For a fryer's plug-in control head: the part that closes it from below, carries two switches and plugs into the fryer. Datum: centre of the head's underside.

- Housing: 137 × 59 mm outside, walls 2.2 mm, open below. Two screw columns at x ±57, y −18.5 end 32 mm above the datum; they take 2.9 mm screws from below.
- Fryer's socket: 90.6 mm wide, y −25.3 to 11.3, 40 mm deep. A 3.5 mm pin at x −21, y −7 rises to 34.8 mm below the datum.
- Interlock at x −21 and hand-reset limiter at x 21, both y −7: 34 mm long, 11 and 22 mm deep, each with M3 threads at ±13 mm. Their 3.6 mm buttons point down. The interlock's stands out 2.5 mm free and 1 mm pressed.
- Live 230 V terminals inside; warm, with spills.
- The limiter is reset from outside.
- 200,000 a year.

Live terminals sit on this part, so it is injection moulded in flame-retardant PBT-GF30, with 2.2 mm walls.

A plate fits inside the housing's lower edge with 0.2 mm of play. From it hangs a hollow foot, 90 × 36 mm and 36 mm deep. It fills the socket but for 0.3 mm a side, and leaves 4 mm below for the switches' screw heads, which are 2.4 mm high.

Both switches stand on the foot's floor, which puts the interlock's button right over the socket's pin. The holes for the buttons are 5 mm: the pin passes with 0.75 mm round it, a finger doesn't, and a thin tool can reset the limiter. The free button stands only 0.3 mm out of the floor, less than the screw heads beside it, so a worktop doesn't press it.

Two cups rise 32 mm to meet the housing's columns. Their 7.4 mm bores let short screws and the driver in from below.

The part in OpenSCAD (millimetres):

```openscad
// Head base.

$fn = 96;

WALL = 2.2;  // mouldings
LOW_DRAFT = 0.6;
CLEAR = 3.2;
CUP = 10.5;
CUP_BORE = 7;
CUP_FLOOR = 2;
SIDES = [-1, 1];
HEAD_W = 137;
HEAD_D = 59;
HEAD_DRAFT = 2.5;
HEAD_FRONT_R = 8;
HEAD_REAR_R = 19;
PLUG_W = 90;
PLUG_FRONT = -25;
PLUG_REAR = 11;
PLUG_H = 36;
PLUG_R = 6;
HEAD_SCREWS = [for (s = SIDES) [s * 57, -18.5]];
COLUMN_H = 32;
CUTOUT_X = 21;  // limiter to the right, interlock to the left
CUTOUT_Y = -7;
CUTOUT_PITCH = 26;
CUTOUT_SCREWS = [for (s = SIDES, k = SIDES) [s * CUTOUT_X + k * CUTOUT_PITCH / 2, CUTOUT_Y]];
eps = 0.01;

// Drafted round, radius r at z0, narrowing towards z1; starts eps before z0.
module drafted(r, z0, z1) {
    h = abs(z1 - z0);
    translate([0, 0, z0])
        rotate([z1 < z0 ? 180 : 0, 0, 0])
            translate([0, 0, -eps])
                cylinder(h = h + eps, r1 = r + eps * tan(LOW_DRAFT), r2 = r - h * tan(LOW_DRAFT));
}

// Round bosses or holes, d across at z0.
module pegs(d, z0, z1, points) {
    for (p = points)
        translate(p)
            drafted(d / 2, z0, z1);
}

// The foot of the head, grown all round.
module plug(grow, z0, z1) {
    hull()
        for (s = SIDES, y = [PLUG_FRONT + PLUG_R, PLUG_REAR - PLUG_R])
            translate([s * (PLUG_W / 2 - PLUG_R), y])
                drafted(PLUG_R + grow, z0, z1);
}

module head_corner(r) {
    cylinder(h = WALL, r1 = r, r2 = r - WALL * tan(HEAD_DRAFT));
}

module head_plate(inset) {
    hull()
        for (s = SIDES) {
            translate([s * (HEAD_W / 2 - HEAD_FRONT_R), HEAD_FRONT_R - HEAD_D / 2])
                head_corner(HEAD_FRONT_R - inset);
            translate([s * (HEAD_W / 2 - HEAD_REAR_R), HEAD_D / 2 - HEAD_REAR_R])
                head_corner(HEAD_REAR_R - inset);
        }
}

difference() {
    union() {
        head_plate(WALL + 0.2);
        plug(0, 0, -PLUG_H);
        pegs(CUP + 0.7, WALL, COLUMN_H, HEAD_SCREWS);
    }
    plug(-WALL, WALL, WALL - PLUG_H);
    pegs(CUP_BORE + 0.4, 0, COLUMN_H - CUP_FLOOR, HEAD_SCREWS);
    pegs(CLEAR, COLUMN_H, COLUMN_H - CUP_FLOOR - eps, HEAD_SCREWS);
    pegs(CLEAR, WALL - PLUG_H, -PLUG_H - eps, CUTOUT_SCREWS);
    pegs(5, WALL - PLUG_H, -PLUG_H - eps, [for (s = SIDES) [s * CUTOUT_X, CUTOUT_Y]]);
}
```
